- Front half of the housing of a drone's tilting camera; the back half is bonded to it.
- Datum: the tilt axis is y, forward is -x, and the halves join at x = 0.
- Camera module: lens 7.2 mm across, its front 12 mm ahead of the axis; body 8.4 mm square, from x = -4 to 2, with a board 10.4 mm square behind, from x = 2 to 3. Its sideways place is free.
- A 1 mm black bezel surrounds the lens, flush with the front.
- Tilt motor, 12.5 mm across, fills y = -11.7 to -4.7. Its rotor is bonded into the housing.
- A bearing, 7 mm across and 3 wide, is bonded in at y = 8.3 to 11.3.
- The fork's cheeks stand at y = ±11.7, and the housing turns between them.
- Spray and sun; 10,000 a year; no hand trimming.

Motor and bearing leave free room from y = -4.7 to 8.3, whose middle is 1.8. So the lens sits off centre, at y = 1.7, and the 10.4 mm board fits between them.

The body is half a barrel of 8.3 mm radius, ending 0.4 mm short of each cheek. Forward of it stands an oblong snout, about 17 x 12 mm, that reaches the lens's front face. It is shallower than the barrel, as only the 7.2 mm lens reaches into it; the module's body and board sit in the barrel.

I mould it in PC-ABS, which bonds and paints well, with walls of about 1.2 mm, but 2 mm round the motor. Parting at the tilt axis makes the motor's and the bearing's seats half-round troughs, which the core forms without slides. They are 0.2 mm larger than the parts they hold, for adhesive. A recess 1 mm deep in the front takes the bezel, and the lens passes a 7.4 mm hole. The sides have 0.6 degrees of draft.

Without a hollow, the bearing's end would be solid from y = 7.4 to 11.3, over three times the general wall, and would sink and hold voids. So the core also forms a half-round slot of 7.1 mm radius about the tilt axis, from y = 8.4 to 10.1. That leaves a 0.9 mm wall for the bearing to rest against and a 1.2 mm wall to bond it into.

The model, in build123d:

```python
"""Camera front."""

import math
from build123d import *

FRONT = -1


def tan(degrees):
    return math.tan(math.radians(degrees))


def rod(a, b, d):
    a, b = Vector(a), Vector(b)
    return Solid.make_cylinder(d / 2, (b - a).length, Plane(a, z_dir=b - a))


def pad(x0, x1, y0, y1, z0, z1, radius=0, draft=0.5):
    """A block with the given outline at z0 that grows by its draft toward z1; a negative draft shrinks it."""
    with BuildPart() as part:
        for z, grow in ((z0, 0), (z1, abs(z1 - z0) * tan(draft))):
            with BuildSketch(Plane(((x0 + x1) / 2, (y0 + y1) / 2, z))):
                size = abs(x1 - x0) + 2 * grow, abs(y1 - y0) + 2 * grow
                RectangleRounded(*size, radius + grow) if radius else Rectangle(*size)
        loft(ruled=True)
    return part.part


GLUE_PLAY = 0.2  # across a moulded seat that is bonded
SMALL_MOTOR_D = 12.5
SMALL_MOTOR_L = 7
BARREL_R, BARREL_HALF, CASE_WALL = 8.3, 11.3, 1.2
SNOUT_X, SNOUT_W, SNOUT_H, BEZEL_T, LENS_Y, LENS_D = -12, 17.3, 12, 1, 1.7, 7.2
CHEEK_IN = 11.7
PIVOT_BEARING = (3, 7, 3)


def snout(inset, x0, x1, taper=0):
    with BuildPart() as part:
        with BuildSketch(Plane.YZ.offset(x0)) as outline:
            Circle(SNOUT_W / 2 - inset)
            Rectangle(SNOUT_W, SNOUT_H - 2 * inset, mode=Mode.INTERSECT)
            fillet(outline.vertices(), 3 - inset)
        extrude(amount=x1 - x0, taper=taper)
    return part.part


def along_x(y0, y1, way, draft=0.6):
    """A slab between y0 and y1 that narrows from the camera's joint toward its front or back."""
    return pad(-10, 10, y0, y1, 0, 14, draft=-draft).rotate(Axis.Y, 90 * way)


way = FRONT

motor_end, seat = SMALL_MOTOR_L - CHEEK_IN, BARREL_HALF - PIVOT_BEARING[2]
with BuildPart() as part:
    add(rod((0, -BARREL_HALF, 0), (0, BARREL_HALF, 0), 2 * BARREL_R))
    add(along_x(-BARREL_HALF, BARREL_HALF, way), mode=Mode.INTERSECT)
    if way == FRONT:
        add(snout(-0.1, -1, SNOUT_X, 0.6))
        add([snout(CASE_WALL, 0, SNOUT_X + BEZEL_T + 1, 0.6), snout(1, SNOUT_X, SNOUT_X + BEZEL_T)], mode=Mode.SUBTRACT)
        add(rod((SNOUT_X, LENS_Y, 0), (-5, LENS_Y, 0), LENS_D + GLUE_PLAY), mode=Mode.SUBTRACT)
    add(rod((0, -6, 0), (0, seat, 0), 2 * (BARREL_R - CASE_WALL)) & along_x(motor_end, seat - 0.9, way), mode=Mode.SUBTRACT)
    # a slot keeps the bearing's end from sinking; its drafted side starts just clear of the bearing's flat seat
    add(rod((0, seat, 0), (0, BARREL_HALF, 0), 2 * (BARREL_R - CASE_WALL)) & along_x(seat + 0.1, BARREL_HALF - CASE_WALL, way), mode=Mode.SUBTRACT)
    add([rod((0, -12, 0), (0, -4, 0), SMALL_MOTOR_D + GLUE_PLAY), rod((0, seat, 0), (0, 12, 0), PIVOT_BEARING[1] + GLUE_PLAY), rod((0, 6, 0), (0, 12, 0), 5.4)], mode=Mode.SUBTRACT)

result = part.part
```
